This part blocks a car's steering by standing in a slot of the shaft's 28 mm collar, 9 mm wide and 22 mm long. It slides in a zinc guide, 12.9 mm in bore at the inner end and 13.25 mm at the mouth, whose axis is 20° off square to the column; the mouth opens 16.5 mm from the column's centre, and the part must reach to 8 mm from that centre and draw back 9.3 mm along the guide. Measured back from the mouth along the guide with the steering locked, the guide ends at 19.9 mm, a driving hook 9 mm wide, and 4.8 mm long where it enters the part, reaches up from below between 20.45 and 25.25 mm, narrowing 1° a side, to 1.8 mm under the axis, and nothing may lie beyond 28.7 mm. Steering puts 14.3 kN sideways on it at the collar's rim; 50,000 a year, greased.

The side load decides the material: 16MnCr5, case-hardened for wear and blackened. The guide is round, so the part starts as 12.7 mm bright bar and needs no grinding with this much play.

Two milled flats make the tip 8 mm thick, with 0.5 mm to spare each side in the slot. They stop where the guide opens, so the full round bears along the whole guide. From that section to the slot's edge is 3.2 mm, and 14.3 kN x 3.2 mm over a section modulus of 118 mm³ gives about 390 MPa. The root has a 0.76 mm radius.

The end is sawn at 20°, parallel to the column, so its whole face reaches the same depth.

A 5 mm notch from below takes the hook. It stops 1 mm under the axis, 0.8 mm above the hook, so the bolt can tilt under load without pressing on it. The notch lies behind the guide and never runs into it.

CAD program (CadQuery, mm):

```python
"""Locking bolt. Along x, with the middle of its tip at the origin.

With the steering locked, the guide's mouth is at x = -9.05 on the bolt's axis.
COLUMN_X, BOLT_TIP, BOLT_TAIL and HOOK_X are x in the whole lock, from its key cylinder's axis."""

from math import cos, radians, sin
import cadquery as cq

COLUMN_X, SKEW = 65, 20
BORE_R = 16.5
BOLT_Y, BOLT_D, TIP_T, PROJECTION = -8, 12.7, 8, 8.5
BOLT_TAIL, HOOK_X, HOOK_W, HOOK_Z, TIP_ROOT_R, NOTCH_ROOT_R = 22, 25, 5, -1, 0.762, 0.381
BOLT_TIP = COLUMN_X + (PROJECTION - BORE_R - BOLT_Y * sin(radians(SKEW))) / cos(radians(SKEW))

tail = BOLT_TAIL - BOLT_TIP
bolt = cq.Workplane("YZ", origin=(tail, 0, 0)).circle(BOLT_D / 2).extrude(5 - tail)

# skewed end face
beyond_tip = (
    cq.Workplane("XY")
    .box(10, 4 * BOLT_D, 2 * BOLT_D, centered=(False, True, True))
    .rotate((0, 0, 0), (0, 0, 1), SKEW)
)
bolt = bolt.cut(beyond_tip)

# the flats end at the guide's mouth, so the round bears in the whole guide
flat = (
    cq.Workplane("XY")
    .box(PROJECTION + 10, 2 * BOLT_D, BOLT_D - TIP_T / 2, centered=(False, True, False))
    .edges("|Y")
    .fillet(TIP_ROOT_R)
    .translate((-PROJECTION, 0, TIP_T / 2))
    .rotate((0, 0, 0), (0, 0, 1), SKEW)
)
bolt = bolt.cut(flat).cut(flat.mirror("XY"))

# notch for the driving hook
notch = (
    cq.Workplane("XY")
    .box(HOOK_W, 2 * BOLT_D, HOOK_Z + BOLT_D, centered=(False, True, False))
    .edges("|Y")
    .fillet(NOTCH_ROOT_R)
    .translate((HOOK_X - BOLT_TIP, 0, -BOLT_D))
)
result = bolt.cut(notch)
```
